In a shelf-lifting vehicle a motor-driven crank pulls a rocker, which raises the load. This part links the two.

- Pin centres: 105 mm apart, axes parallel.
- Both pins: 20 mm, running in dry bushes 23 mm outside and 15 mm long.
- Space along each pin: 17 mm between the neighbouring faces.
- Load: up to 13 kN of pull, rising and falling with each lift. Each pin turns slowly, under one turn per lift.
- Obstacle: with the load down, a fixed block lies beside the link. It is a round of 18.5 mm radius whose centre is 32.4 mm from the line between the pins, level with a point 35.4 mm from the rocker's pin.
- Second obstacle: near the end of the lift, the centre of the crank's pin passes 19.2 mm from the head of a fixed screw, which lies in the link's plane.
- No greasing in service; dusty, dry air.

One is fitted per vehicle and 50,000 are built a year. A break would drop the load, so strength counts for more than weight.

A 13 kN pull that repeats with every lift calls for forged steel, with the grain running along the link and round the eyes. C45 is strong enough and cheap to forge at 50,000 a year.

The eyes are 36 mm across and faced to 16 mm, which leaves 0.5 mm each side in the 17 mm space. They are bored 23 mm for the bushes. The weakest section is beside a bore: about 190 mm², or 70 MPa. Each bush carries 13,000 / (20 × 15) = 43 MPa. The eyes can't grow: their 18 mm radius passes the fixed screw head with 1.2 mm to spare, so flash and oversize round them must together stay under 1 mm.

The bar between them is 23 mm wide and 14 mm thick and sees about 42 MPa. It could be stronger if wider, but the fixed block comes within 14 mm of the centreline. Half of 23 mm leaves over 2 mm of clearance.

The sides have 7° of forging draft from a parting line at mid-thickness. Only the eyes' faces and bores are machined, and zinc protects the rest.

CAD program (CadQuery, mm):

```python
"""Lift rod."""

import math
import cadquery as cq


def tan(angle):
    return math.tan(math.radians(angle))


LEAD_IN = 0.5
FORGE_DRAFT, FORGE_STOCK = 7, 1
ROCKER_X = (-160, 190)
SUPPORT_L = 86
LONG_L = 140
ROD_L = 105
TIE_L = ROCKER_X[1] - ROCKER_X[0]
LINK_BARS = {SUPPORT_L: (24, 7), LONG_L: (30, 14), ROD_L: (23, 14), TIE_L: (18, 13)}  # width and thickness of the bar, by the link's length; this part is ROD_L
LINK_W = 16
EYE_D = 36
BUSH_D = 23


def forged_eye(d, width, at=(0, 0)):
    half = width / 2 + FORGE_STOCK
    r = d / 2 - half * tan(FORGE_DRAFT)
    return (
        cq.Workplane("XZ")
        .polyline([(0, -half), (r, -half), (d / 2, 0), (r, half), (0, half)])
        .close()
        .revolve(360, (0, 0), (0, 1))
        .faces("<Z or >Z")
        .edges("%CIRCLE")
        .fillet(2)
        .rotate((0, 0, 0), (0, 0, 1), 225)
        .translate((*at, 0))
    )


def forged_bar(length, width, thick):
    edge = width / 2 - thick / 2 * tan(FORGE_DRAFT)
    return (
        cq.Workplane("YZ")
        .polyline([
            (-width / 2, 0), (-edge, -thick / 2), (edge, -thick / 2),
            (width / 2, 0), (edge, thick / 2), (-edge, thick / 2),
        ])
        .close()
        .extrude(length)
        .faces("<Z or >Z")
        .edges("|X")
        .fillet(2)
    )


def link_forging(length):
    forging = forged_bar(length, *LINK_BARS[length])
    for x in (0, length):
        forging = forging.union(forged_eye(EYE_D, LINK_W, (x, 0)))
    return forging


length = ROD_L

# eyes faced to width, then bored with a lead-in at the top
result = (
    link_forging(length)
    .intersect(cq.Workplane("XY").box(length + 60, 60, LINK_W).translate((length / 2, 0, 0)))
    .faces(">Z")
    .workplane(origin=(0, 0, 0))
    .pushPoints([(0, 0), (length, 0)])
    .hole(BUSH_D)
    .faces(">Z")
    .edges(cq.selectors.RadiusNthSelector(0))
    .chamfer(LEAD_IN)
)
```
